- One side of the joint between a drone's landing leg and the crossbar that helps to carry its tank. A mirrored part covers the other side.
- Datum: the point where the two tubes' axes cross. z runs down the leg, x toward the bar; the part lies on the +y side.
- Leg: aluminium tube, 30 mm across, running through, with a 4.5 mm hole along y at the datum.
- Crossbar: aluminium tube, 25 mm across. Its axis rises 19.6 degrees from x toward the leg's top. It ends 22 mm short of the datum and has a 4.5 mm hole along y at 42 mm.
- Load: up to 175 N down the leg from the bar, shared by both sides, with shocks at landing.
- It must come apart for repair with hand tools.
- Mud, spray, sun.
- 20,000 a year.

Two tubes that meet at an odd angle and must come apart call for a split shell, and at 20,000 a year that is a moulding. Glass-filled nylon takes the landing shocks and does not corrode against aluminium.

The shell follows both tubes with a 3.5 mm wall. It grips 54 mm of the leg, and the bar from its end out to 56 mm from the datum, which is 34 mm of hold. It stops 0.5 mm short of the middle plane. Two halves therefore leave a 1 mm gap, and the screws press them onto the tubes and not onto each other.

The holes already in the tubes set the two screws. Each passes through a 10 mm boss with a flat seat 19 mm from the middle plane, so an M4 x 45 reaches through both halves and its locknut. The screws also pin the tubes, so the 175 N does not depend on friction. All faces draw along y, without slides.

CAD program (build123d, mm):

```python
"""Left tee half."""

import math
from functools import cache
from build123d import *

DRAFT = 1
LEG_SPLAY = 26
LEG_HEADING = 50
LEG_D = 30
BAR_D = 25
BAR_BOLT = 42
TEE_WALL = 3.5
ADD, CUT, KEEP = Mode.ADD, Mode.SUBTRACT, Mode.INTERSECT
TOP = Plane.XY
FRONT = Plane.XZ
UP = (0, 0, 1)


def sin(angle):
    return math.sin(math.radians(angle))


def cos(angle):
    return math.cos(math.radians(angle))


def tan(angle):
    return math.tan(math.radians(angle))


def swung(corners, angle):
    return [(p[0] * cos(angle) - p[1] * sin(angle), p[0] * sin(angle) + p[1] * cos(angle), *p[2:]) for p in corners]


def inset(corners, by):
    """The same outline with every side moved inward."""
    points = [Vector(p[0], p[1]) for p in corners]
    turn = math.copysign(1, sum(a.cross(b).Z for a, b in zip(points, points[1:] + points[:1])))
    moved = []
    for k, corner in enumerate(corners):
        a, b = (points[k] - points[k - 1]).normalized(), (points[(k + 1) % len(points)] - points[k]).normalized()
        p = points[k] + Vector(-a.Y - b.Y, a.X + b.X) * (turn * by / (1 + a.dot(b)))
        r = corner[2] if len(corner) > 2 else 0
        moved.append((p.X, p.Y, max(r - by * math.copysign(1, turn * a.cross(b).Z), 0.3) if r else 0))
    return moved


def outline(corners, on=TOP):
    """A sketch of straight sides and rounded corners."""
    with BuildSketch(on) as sketch:
        Polygon(*[p[:2] for p in corners], align=None)
        for radius in sorted({p[2] for p in corners if len(p) > 2 and p[2]}):
            spots = [p[:2] for p in corners if p[2:] == (radius,)]
            fillet([v for v in sketch.vertices() if min(math.dist(s, (v.X, v.Y)) for s in spots) < 0.001], radius)
    return sketch.sketch


def pad(corners, start, end, draft=0, on=TOP, mode=ADD):
    """Extrudes an outline between two heights over a plane; with draft it narrows toward the end."""
    if not draft:
        return extrude(outline(corners, on.offset(start)), end - start, dir=on.z_dir, mode=mode)
    narrow = inset(corners, abs(end - start) * tan(draft))
    return loft([outline(corners, on.offset(start)), outline(narrow, on.offset(end))], ruled=True, mode=mode)


def turned(profile, at=(0, 0, 0), way=UP, mode=ADD):
    """Revolves a profile of (radius, height) about an axis."""
    across = Plane(at, z_dir=way)
    return revolve(outline(profile, Plane(at, across.x_dir, -across.y_dir)), Axis(at, way), mode=mode)


def peg(at, way, d, length, draft=0, mode=ADD):
    """A round boss, pin or cored hole."""
    return turned([(0, 0), (d / 2, 0), (d / 2 - length * tan(draft), length), (0, length)], at, way, mode)


BAR_SKEW = math.degrees(math.asin(sin(LEG_SPLAY) * sin(LEG_HEADING)))
BAR_WAY = (cos(BAR_SKEW), 0, -sin(BAR_SKEW))
TEE_BOLTS, TEE_SEAT, TEE_GAP = [(0, 0), (BAR_BOLT * BAR_WAY[0], BAR_BOLT * BAR_WAY[2])], 19, 0.5


def tee_half(hand):
    """One half of the joint between a leg (along z) and a crossbar."""
    tip = [(x, z) for x, z in swung([(56, -20), (56, 20)], -BAR_SKEW)]
    with BuildPart() as tee:
        peg((0, 0, -34), UP, LEG_D + 2 * TEE_WALL, 62)
        peg((0, 0, 0), BAR_WAY, BAR_D + 2 * TEE_WALL, 60)
        for x, z in TEE_BOLTS:
            peg((x, hand * TEE_SEAT, z), (0, -hand, 0), 10, 8, -3)
        pad([(-25, -30), (20, -30), *tip, (25, 24), (-25, 24)], -hand * TEE_GAP, -hand * 25, DRAFT, FRONT, KEEP)
        peg((0, 0, -40), UP, LEG_D, 80, mode=CUT)
        peg((0, 0, 0), BAR_WAY, BAR_D, 70, mode=CUT)
        for x, z in TEE_BOLTS:
            peg((x, 10 * hand, z), (0, hand, 0), 4.8, 10, DRAFT, CUT)
    return tee.part


@cache
def make_left_tee_half():
    return tee_half(1)


result = make_left_tee_half()
```
